- Thumb piece at the end of the lever that levels a hand plane's blade. The thumb pushes it left and right.
- Lever: hard steel strip 1.52 mm thick and about 5.7 mm wide here, with a slot 6.85 × 1.85 mm along its length. Datum: the slot's centre. The lever ends 9.3 mm beyond it.
- The tab hangs on the side away from the blade. Square to the lever, the rear handle's top is 24 mm away here, and 17 mm away 12 mm nearer the lever's pivot.
- On the other side the blade passes 1.28 mm over the lever's face.
- Push: 70 N sideways, about 6 mm off the lever. It must not work loose.
- Sweaty hands.
- 20,000 a year.

The thumb pushes square to the lever, so a flat plate standing on edge along it gives the broadest face for the least metal. It is blanked from 1.52 mm DC01 strip, soft enough to peen, then tumbled and nickel plated against sweat.

The plate is 21 mm long and reaches about 9.5 mm from the lever at its rounded corner. That leaves at least 12 mm to the handle. Its outer end stops just inside the lever's end.

A tenon 5 mm long goes through the slot. Peening swells it to fill all 6.85 × 1.85 mm and spreads a head 0.35 mm thick over the far face, which stays 0.9 mm clear of the blade. The tenon is weakest at its root, where it joins the plate by only the 5 × 1.52 mm that was blanked. The push of 70 × 6 = 420 Nmm would bend that alone to about 220 MPa, and soft DC01 can yield from 140 MPa. So the plate's shoulders must help, and bear on the lever each side of it. As the plate tips on their edge, 0.76 mm from its middle, the root pulls with 420 / 0.76 = 550 N, on average 73 MPa, and holds. The tenon must therefore be peened with the shoulders hard against the lever.

The part in CadQuery (millimetres):

```python
"""Thumb tab."""

import cadquery as cq

LATERAL_T = 1.52
TENON_SLOT = (6.85, 1.85)
THUMB_TAB = [(-12, 0), (-12, -1.5, 1), (2.5, -11.5, 6), (9.2, -3.5, 4), (9.2, 0)]


def thumb_tab_blank():
    blank = cq.Workplane("XY").polyline([c[:2] for c in THUMB_TAB]).close().extrude(LATERAL_T / 2, both=True)
    for x, y, *radius in THUMB_TAB:
        if radius:
            blank = blank.edges("|Z").edges(cq.selectors.NearestToPointSelector((x, y, 0))).fillet(*radius)
    return blank


# the peened tenon fills its slot, and spreads over the lever
tenon = cq.Workplane("XZ").slot2D(*TENON_SLOT).extrude(-LATERAL_T)
head = (
    cq.Workplane("XZ")
    .workplane(offset=-LATERAL_T)
    .slot2D(TENON_SLOT[0] + 0.7, TENON_SLOT[1] + 0.7)
    .extrude(-0.35)
)

result = thumb_tab_blank().union(tenon).union(head)
```
